A gripper plate has to stand off from a robot's tool flange. Design the piece between them.

- Robot side: ISO 9409-1-100-6-M8 face, 125 mm across, with a 63 mm recess 6 mm deep, six M8 threads on a 100 mm circle and an 8 mm locating pin on the same circle, midway between two threads and standing 8 mm out of the face.
- Tool side: a flat plate, 88 mm wide, whose rear face lies 70 mm ahead of the flange. Four M8 screws on a 52 mm circle, the nearest two 45° to either side of the pin, come through it from the front.
- The six flange screws go in from the tool side, before the plate is on.
- Tool and part together weigh about 10 kg, centred 150 mm ahead of the flange, at up to 2 g.
- Its weight counts against the payload.
- Coolant mist.
- 1,200 a year.

The load is small: 10 kg at 2 g and 150 mm gives 30 Nm, under 1 MPa in the body I end up with. Screw room sets the sizes, and 6061 bar keeps the weight down.

The foot is a 125 mm disc, 14 mm thick, with six clear holes. A 5 mm spigot fits the 63 mm recess and centres the tool, and one 8 mm hole takes the pin that fixes its angle.

From the disc a 76 mm column rises to 70 mm. That diameter leaves 8 mm of metal outside the M8 threads on their 52 mm circle. It also keeps 5 mm free beside the heads of the flange screws, so they go straight in. A 30 mm bore right through takes out metal that does nothing. Turned, drilled from both sides and anodised, the piece needs no paint on its fits.

The part in CadQuery (millimetres):

```python
"""Tool adapter."""

import cadquery as cq

LEAD_IN = 0.5
SLIP = 0.025
PITCH = {3: 0.5, 4: 0.7, 5: 0.8, 6: 1, 8: 1.25, 10: 1.5, 12: 1.75, 16: 2, 20: 2.5}
TOOL_BOLTS = (100, 6)
ADAPTER_L = 70
ADAPTER_BOLTS = (52, 4)
ADAPTER = [(15, -5), (31.5 - SLIP, -5), (31.5 - SLIP, 0), (62.5, 0), (62.5, 14), (38, 14), (38, ADAPTER_L), (15, ADAPTER_L)]


def bolt_circle(z, diameter, count):
    """Points on a bolt circle; the first lies half a step from the x axis."""
    return cq.Workplane("XY", origin=(0, 0, z)).polarArray(diameter / 2, 180 / count, 360, count)


def blind_hole(d, depth, drill, drill_depth):
    """A tapped or reamed hole, down from the origin, with its drilled end."""
    return (
        cq.Workplane("XZ")
        .polyline([
            (0, 0.2), (d / 2, 0.2), (d / 2, -depth), (drill / 2, -depth),
            (drill / 2, -drill_depth), (0, -drill_depth - 0.18 * drill),
        ])
        .close()
        .revolve(360, (0, 0), (0, 1))
    )


# The turned body, with its square outside corners chamfered
body = (
    cq.Workplane("XZ")
    .polyline(ADAPTER)
    .close()
    .revolve(360, (0, 0), (0, 1))
    .faces("<Z or >Z")
    .edges("%CIRCLE")
    .chamfer(LEAD_IN)
    .edges(cq.selectors.RadiusNthSelector(-1))
    .chamfer(LEAD_IN)
)

tool_holes = bolt_circle(0, *TOOL_BOLTS).circle(9 / 2).extrude(14)
tap = blind_hole(8, 18, 8 - PITCH[8], 18 + 2 * PITCH[8])
tapped_holes = bolt_circle(ADAPTER_L, *ADAPTER_BOLTS).eachpoint(tap.val())
reamed_hole = (
    blind_hole(8, 9, 8 - 0.2, 9 + 1)
    .rotate((0, 0, 0), (1, 0, 0), 180)
    .translate((TOOL_BOLTS[0] / 2, 0, 0))
)

result = body.cut(tool_holes).cut(tapped_holes).cut(reamed_hole)
```
